A round rack, 37.7 mm in diameter, slides 32.2 mm either way through an aluminium housing and turns a pinion. We need the bearing that backs it. Tooth pressure pushes the rack straight away from the pinion with 4 kN in normal work and 7.3 kN at worst.

Take the rack's axis and the pinion's centre line as datum. The housing bore is 44 mm, from a shoulder of 41 mm bore at 30 mm on one side to an open end at 34 mm on the other. A keyway 3.1 mm wide runs along its back, 23.5 mm from the axis, for a 3 x 3 x 10 key. The pinion, 40 mm across, stands 20 mm in front; round bearing housings of 41 mm share its axis and end 20.5 mm above and below the rack's. The room is greased. We build 2,500 a year.

The rack slides slowly under load in grease, which suits phosphor bronze, turned from tube. At 60 mm long the bush carries 7,300 / (37.7 x 60) = 3.2 MPa at worst, and it stops 4 mm short of the housing's open end.

The outside is 0.08 mm over the 44 mm bore, so it presses in and comes to rest on the shoulder. Pressing closes the inside by about 0.05 mm; I turn it 0.12 mm over the rack to keep 0.07 mm of running play.

A milled window 43 mm long takes away the front, to 1.5 mm behind the axis. That clears the 41 mm bearing housings by 1 mm all round and leaves a full ring of 8.5 mm at each end. The window must face the pinion, so a pocket for the key is milled near the leading end, where the key finds the keyway early in the pressing. It leaves 1.3 mm of wall under the key.

The part in FreeCAD (millimetres):

```python
"""Rack bush. Backs the rack against the pinion's thrust.

z runs along the rack's axis from the end that rests on the shoulder, so the pinion's centre line lies at z = 30; x points away from the pinion.
"""

import FreeCAD as App
import Part
from FreeCAD import Vector

RACK_D = 37.7
BUSH_SEAT, BUSH_L, BUSH_WINDOW, BUSH_WINDOW_TO = 44, 60, 43, 1.5
BUSH_OUTSIDE = [(BUSH_SEAT - 0.6, 0), (BUSH_SEAT + 0.08, 1), (BUSH_SEAT + 0.08, BUSH_L - 1), (BUSH_SEAT - 0.6, BUSH_L)]
BUSH_INSIDE = [(RACK_D + 1, 0), (RACK_D + 0.12, 0.5), (RACK_D + 0.12, BUSH_L - 0.5), (RACK_D + 1, BUSH_L)]  # closes by 0.05 when pressed in
KEY = 3
KEY_L = 10
KEY_AT = 6.2
KEY_FLOOR = 20.2


def turned(profile, inside):
    """Revolves a profile about z, down to a second profile."""
    points = [Vector(d / 2, 0, z) for d, z in [*profile, *inside[::-1]]]
    section = Part.Face(Part.makePolygon(points + points[:1]))
    return section.revolve(Vector(0, 0, 0), Vector(0, 0, 1), 360)


def slot(x, z, length, width):
    """The face of a slot along z, square to the part's x axis at x and centred at z."""
    r = width / 2
    low, high = z - length / 2 + r, z + length / 2 - r
    a, b = Vector(x, -r, low), Vector(x, r, low)
    c, d = Vector(x, r, high), Vector(x, -r, high)
    return Part.Face(Part.Wire([
        Part.Arc(a, Vector(x, 0, low - r), b).toShape(),
        Part.LineSegment(b, c).toShape(),
        Part.Arc(c, Vector(x, 0, high + r), d).toShape(),
        Part.LineSegment(d, a).toShape(),
    ]))


part = turned(BUSH_OUTSIDE, BUSH_INSIDE)
window = Part.makeBox(
    BUSH_SEAT, BUSH_SEAT + 2, BUSH_WINDOW,
    Vector(BUSH_WINDOW_TO - BUSH_SEAT, -(BUSH_SEAT + 2) / 2, (BUSH_L - BUSH_WINDOW) / 2),
)
part = part.cut(window)
part = part.cut(slot(KEY_FLOOR, KEY_AT, KEY_L, KEY).extrude(Vector(KEY, 0, 0)))

result = part.removeSplitter()
Part.show(result)
```
